Under each arm of a small drone, a strip of LEDs must shine downward through a window that keeps out dirt and takes knocks from grass and stones. The product uses four, so 240,000 a year.

Datum: centre of the seat inside the arm, x along the arm, z up. The arm's floor has a round-ended opening, 28.2 x 6.2 mm, and its outer skin is about 3.1 mm below the seat at mid-length. The seat is the flat top of a round-ended pad, 36.8 x 8.4 mm, which stands up from that floor round the opening; above it the arm is hollow. Two pegs, 1.4 mm at the tip, stand 2.3 mm high on it at x ±16.

The LED strip, 36 x 7 x 0.8 mm, goes over the same pegs with its LEDs facing down. Ribs of the upper shell press it from above at z 1.8. The window should be visible from the side as well as from below.

Clear polycarbonate passes the light and stands up to stones. It is injection moulded, with the cavity forming the face that shows.

The ribs above clamp at z 1.8 and the strip is 0.8 mm thick, so a 1 mm flange fills the stack and the lens needs no fastener. The flange is 36.4 x 8 mm, with 1.6 mm holes that drop over the pegs.

The window is 28 x 6 mm, 0.1 mm clear of the opening all round. It reaches 3.9 mm below the seat, so it stands about 0.8 mm proud of the arm at mid-length and shows from the side. Its lower edge is rounded to 1.6 mm, so that grass slides off.

A pocket open to the strip gives the LEDs room and leaves a 1 mm floor, the same as the flange, so the part cools evenly. Inside and outside have 2° of draft.

The model, in FreeCAD:

```python
"""Arm lens. Its origin lies on the seat of its flange."""

import math

import FreeCAD as App
import Part
from FreeCAD import Vector

GAP = 0.1  # between mouldings that lie against each other
LAMP_L, LAMP_W, LAMP_DEEP = 28, 6, 3.9  # the window: length, width, and depth below the seat
FLANGE_L, FLANGE_W, FLANGE_T, LAMP_PEG, PEG_D = 36.4, 8, 1, 16, 1.4


def slot(length, width, z):
    """A slot's outline, centred on the z axis, with its length along x."""
    r = width / 2
    c = length / 2 - r
    return Part.Wire([
        Part.makeLine(Vector(-c, -r, z), Vector(c, -r, z)),
        Part.Arc(Vector(c, -r, z), Vector(c + r, 0, z), Vector(c, r, z)).toShape(),
        Part.makeLine(Vector(c, r, z), Vector(-c, r, z)),
        Part.Arc(Vector(-c, r, z), Vector(-c - r, 0, z), Vector(-c, -r, z)).toShape(),
    ])


def drafted_slot(length, width, top, radius):
    """A slot LAMP_DEEP down from top, with 2 degrees of draft and a rounded bottom edge."""
    bottom = top - LAMP_DEEP
    inset = 2 * LAMP_DEEP * math.tan(math.radians(2))
    body = Part.makeLoft(
        [slot(length, width, top), slot(length - inset, width - inset, bottom)], True, True
    )
    edges = [e for e in body.Edges if abs(e.CenterOfMass.z - bottom) < 0.001]
    return body.makeFillet(radius, edges)


window = drafted_slot(LAMP_L, LAMP_W, 0, 1.6)
flange = Part.Face(slot(FLANGE_L, FLANGE_W, 0)).extrude(Vector(0, 0, FLANGE_T))
lens = window.fuse(flange).removeSplitter()

lens = lens.cut(drafted_slot(LAMP_L - 2, LAMP_W - 2, FLANGE_T, 0.6))
for x in (-LAMP_PEG, LAMP_PEG):
    lens = lens.cut(Part.makeCylinder(PEG_D / 2 + GAP, FLANGE_T + 2, Vector(x, 0, -1)))

result = lens
Part.show(result)
```
